Design the first gear of a small servo's reduction, fixed on the motor's shaft. Heights are from the motor's mounting face. The shaft is 1.5 mm in diameter with a flat 0.15 mm deep, and the flatted part runs from 1.5 to 3.7 mm. The gear drives a 26-tooth steel wheel of module 0.3, shifted in by 0.45 module, at a centre distance of 5.4 mm; the wheel's teeth lie between 2.3 and 3.3 mm. The step is 2.6:1, with 0.04 mm of backlash shared equally. It turns at up to 24,000 rpm and passes 12.5 mN m, in grease, at -40 to +90 °C. The motor is fitted with the gear already on it, through a 4 mm hole. 1,200 are needed a year.

Ten teeth give the 2.6:1 step. Unshifted they would be undercut, so they are shifted out by 0.45 module, which also matches the wheel and keeps the 5.4 mm centres. The full tip would be a sharp land of about 0.05 mm. Turning it down by 0.1 module doubles that, so the tips are less likely to chip after hardening. The outside is then 3.81 mm, which just passes the 4 mm hole.

The tooth force is small, 12.5 mN m / 1.5 mm = 8.3 N, but this is the fastest mesh, so I want hard flanks: 16MnCr5, turned, broached, hobbed and case-hardened.

The bore is 1.52 mm with a matching flat. That leaves 0.02 mm for a retaining compound, while the flat carries the torque, and 0.5 mm of steel remains under the tooth roots. I use the whole 2.2 mm of flatted shaft, so the wheel's face is covered with some to spare at each side. Both ends are chamfered 0.1 mm.

CAD program (CadQuery, mm):

```python
"""Motor pinion; z = 0 is its lower end, 1.5 mm above the motor's mounting face."""

import math
import cadquery as cq

MESHES = [(0.3, 10, 26), (0.3, 9, 31), (0.3, 9, 33), (0.4, 10, 25), (0.5, 10, 29)]  # module, pinion, wheel
BACKLASH = [0.04, 0.04, 0.02, 0.018, 0.01]  # the last two pinions are picked by their span to give this in each case, for 0.5 degrees at most at the servo's output
PRESSURE_ANGLE, SHIFT, TOPPING = 20, 0.45, 0.1  # in modules: pinions are shifted out and wheels in, and the pinions' tips are turned down
GEAR_EDGE = 0.1
MOTOR_SHAFT, MOTOR_FLAT, PINION_PLAY = 1.5, 0.15, 0.02  # the pinion is bonded on a flatted shaft
MOTOR_PINION_L = 2.2


def polar(centre, radius, angle):
    return centre[0] + radius * math.cos(math.radians(angle)), centre[1] + radius * math.sin(math.radians(angle))


def tip_radius(module, teeth, shift):
    return module * (teeth / 2 + 1 + shift - TOPPING * (shift > 0))


def tooth_gap(module, teeth, shift, backlash):
    """The involute space between two teeth, about +x, with a round root and half of the mesh's backlash."""
    angle, pitch = math.radians(PRESSURE_ANGLE), module * teeth / 2
    base, root, outer = pitch * math.cos(angle), pitch - module * (1.25 - shift), tip_radius(module, teeth, shift) + module / 20
    tooth = (module * (math.pi / 2 + 2 * shift * math.tan(angle)) - backlash / 2) / (2 * pitch) + math.tan(angle) - angle

    def flank(radius, side):
        roll = math.acos(min(base / radius, 1))
        return polar((0, 0), radius, side * math.degrees(math.pi / teeth - tooth + math.tan(roll) - roll))

    radii = [base + (outer - base) * (k / 5) ** 1.5 for k in range(6)]
    return (
        cq.Workplane("XY")
        .moveTo(*flank(base, -1))
        .threePointArc((root, 0), flank(base, 1))
        .spline([flank(r, 1) for r in radii[1:]], includeCurrent=True)
        .threePointArc((outer, 0), flank(outer, -1))
        .spline([flank(r, -1) for r in radii[-2::-1]], includeCurrent=True)
        .close()
    )


def flatted_shaft(play=0.0):
    """The section of the motor shaft's end."""
    r, flat = (MOTOR_SHAFT + play) / 2, (MOTOR_SHAFT + play) / 2 - MOTOR_FLAT
    half = math.sqrt(r**2 - flat**2)
    return cq.Workplane("XY").moveTo(flat, -half).lineTo(flat, half).threePointArc((-r, 0), (flat, -half)).close()


n = 0
module, teeth = MESHES[n][:2]

gear = (
    cq.Workplane("XY")
    .circle(tip_radius(module, teeth, SHIFT))
    .extrude(MOTOR_PINION_L)
    .edges("%CIRCLE")
    .chamfer(GEAR_EDGE)
)

# one tooth points along +x
gap = tooth_gap(module, teeth, SHIFT, BACKLASH[n]).extrude(MOTOR_PINION_L)
for k in range(teeth):
    gear = gear.cut(gap.rotate((0, 0, 0), (0, 0, 1), (k + 0.5) * 360 / teeth))

result = gear.cut(flatted_shaft(PINION_PLAY).extrude(MOTOR_PINION_L))
```
